Two of these close round the yoke of a U-shaped core and carry its coil. I want one tool for both, so 100,000 pieces a year. Datum: centre of the yoke, x along it, z up toward the open end of the U.

The yoke is 6.2 high and 13.5 deep. The legs' inner faces are 28.5 apart, with corners of radius 2. The coil has 50 and 49 turns of two 1 mm enamelled wires side by side, and both starts must reach the innermost layer from outside.

Two upright 1.5 mm pins are pressed in at x ±13.6, y -12.5, with their lower ends at z 3.5 and 4.5 mm of grip. Wires and leads are soldered to them.

The housing's floor is at z -12, its long walls at y ±15.8. The winding must stand 3 kV to the core. Adhesive polyester tape, 0.2 mm in all, is wound over the closed sleeve first. The coil is spun in place, then potted; it runs warm in air of 40 °C. V-0 material.

Soldering next to plastic decides the material: PBT with 30% glass, V-0, keeps its shape near a hot pin better than polycarbonate.

The halves meet at mid-height of the yoke. Each has two posts on one side, with sockets beneath, and two lugs with 1.5 mm pegs on the other. Turn one half over and its pegs find the other's sockets, so one shape serves twice, in a two-plate mould.

The wall is 1 mm, for the 3 kV, with rounded outer corners under the wire. At the seams that is only 1 mm of open joint, too little to rely on, so the tape must cover them from flange to flange; it also holds the halves shut for winding. Play to the yoke is 0.3 mm, which also clears the start of the core's inner corners. Over the flanges it is 26 mm long, 1.25 mm short of each leg.

Between flanges of 1.2 mm there are 23.6 mm, room for ten turns of the pair in a layer, so five layers. Closed, the flanges measure 31 x 23 mm. Half of an oval hole, 1.8 x 2.6 mm, at each seam lets the starts in.

The posts are 3.6 mm square and 8 mm high, with 1.49 mm holes that grip the pins.

The part in OpenSCAD (millimetres):

```openscad
// Bobbin half. Two of these close round the yoke; they meet at z = 0.

$fn = 96;

FINE_DRAFT = 0.5;
PLAY = 0.2;
CORE_DEPTH = 13.5;
CORE_BUILD = 6.2;
BOBBIN_L = 26;
BOBBIN_WALL = 1;
BOBBIN_PLAY = 0.3;
FLANGE_W = 31;
FLANGE_H = 23;
FLANGE_T = 1.2;
FLANGE_CORNER = 5;
BORE_W = CORE_DEPTH + 2 * BOBBIN_PLAY;
BORE_H = CORE_BUILD + 2 * BOBBIN_PLAY;
COIL_L = BOBBIN_L - 2 * FLANGE_T;
// the wires' way through a flange to the first layer
START_Y = 9.1;
START_W = 1.8;
START_H = 2.6;
// posts outside the flanges
POST_Y = 12.5;
POST_W = 3.6;
POST_H = 8;
POST_X = (COIL_L + POST_W) / 2;
PEG_D = 1.5;
PEG_L = 2;
PEG_PLAY = 0.1;
TERMINAL_D = 1.5;
TERMINAL_GRIP = 4.5;
TERMINAL_TIGHT = 0.01;

eps = 0.01;
FLANGE_X = (BOBBIN_L - FLANGE_T) / 2;

// Section of the bobbin's bore, or of a layer that lies so far over it
module round_bore(over) {
    offset(r = over) square([BORE_W, BORE_H], center = true);
}

// Drafted section from height low to high, w wide at height 0
module drafted(w, low, high) {
    t = tan(FINE_DRAFT);
    polygon([
        [-w / 2 + low * t, low], [w / 2 - low * t, low],
        [w / 2 - high * t, high], [-w / 2 + high * t, high]
    ]);
}

module flange() {
    intersection() {
        rotate([90, 0, 0])
            linear_extrude(2 * FLANGE_W, center = true)
                drafted(FLANGE_T, 0, FLANGE_H);
        // Starts well below z = 0, so that only the top corners are round
        rotate([90, 0, 90])
            linear_extrude(2 * FLANGE_T, center = true)
                offset(r = FLANGE_CORNER) offset(delta = -FLANGE_CORNER)
                    drafted(FLANGE_W, -FLANGE_H / 2, FLANGE_H / 2);
    }
}

module sleeve() {
    rotate([90, 0, 90])
        linear_extrude(2 * FLANGE_X, center = true)
            intersection() {
                round_bore(BOBBIN_WALL);
                translate([-BORE_W, 0]) square([2 * BORE_W, BORE_H]);
            }
}

// Drafted post that starts in the middle of the flange
module post(y, height) {
    top = POST_W - 2 * height * tan(FINE_DRAFT);
    intersection() {
        translate([POST_X, y, 0])
            linear_extrude(height, scale = top / POST_W)
                square(POST_W, center = true);
        translate([FLANGE_X, y - POST_W, -1])
            cube([2 * POST_W, 2 * POST_W, height + 2]);
    }
}

module start_holes() {
    for (y = [-START_Y, START_Y])
        translate([0, y, 0])
            rotate([90, 0, 90])
                linear_extrude(2 * BOBBIN_L, center = true)
                    scale([1, START_H / START_W]) circle(d = START_W);
}

module peg() {
    r = PEG_D / 2;
    rotate_extrude()
        polygon([
            [0, -PEG_L], [r - PLAY, -PEG_L], [r, PLAY - PEG_L],
            [r, eps], [0, eps]
        ]);
}

difference() {
    union() {
        sleeve();
        for (side = [0, 1]) mirror([side, 0, 0]) {
            translate([FLANGE_X, 0, 0]) flange();
            // Terminal posts on one side; on the other, lugs
            post(-POST_Y, POST_H);
            post(POST_Y, FLANGE_T);
        }
    }
    cube([2 * BOBBIN_L, BORE_W, BORE_H], center = true);

    // Half of each start hole
    start_holes();

    // Terminal holes, with a socket below
    for (x = [-POST_X, POST_X]) translate([x, -POST_Y, 0]) {
        // Runs on past the flange's top, to clear the terminal's way along the flange
        translate([0, 0, POST_H - TERMINAL_GRIP])
            cylinder(h = FLANGE_H / 2, d = TERMINAL_D - TERMINAL_TIGHT);
        cylinder(h = 2 * (PEG_L + PLAY), d = PEG_D + PEG_PLAY, center = true);
    }
}

// Pegs for the other half's sockets
for (x = [-POST_X, POST_X])
    translate([x, POST_Y, 0]) peg();
```
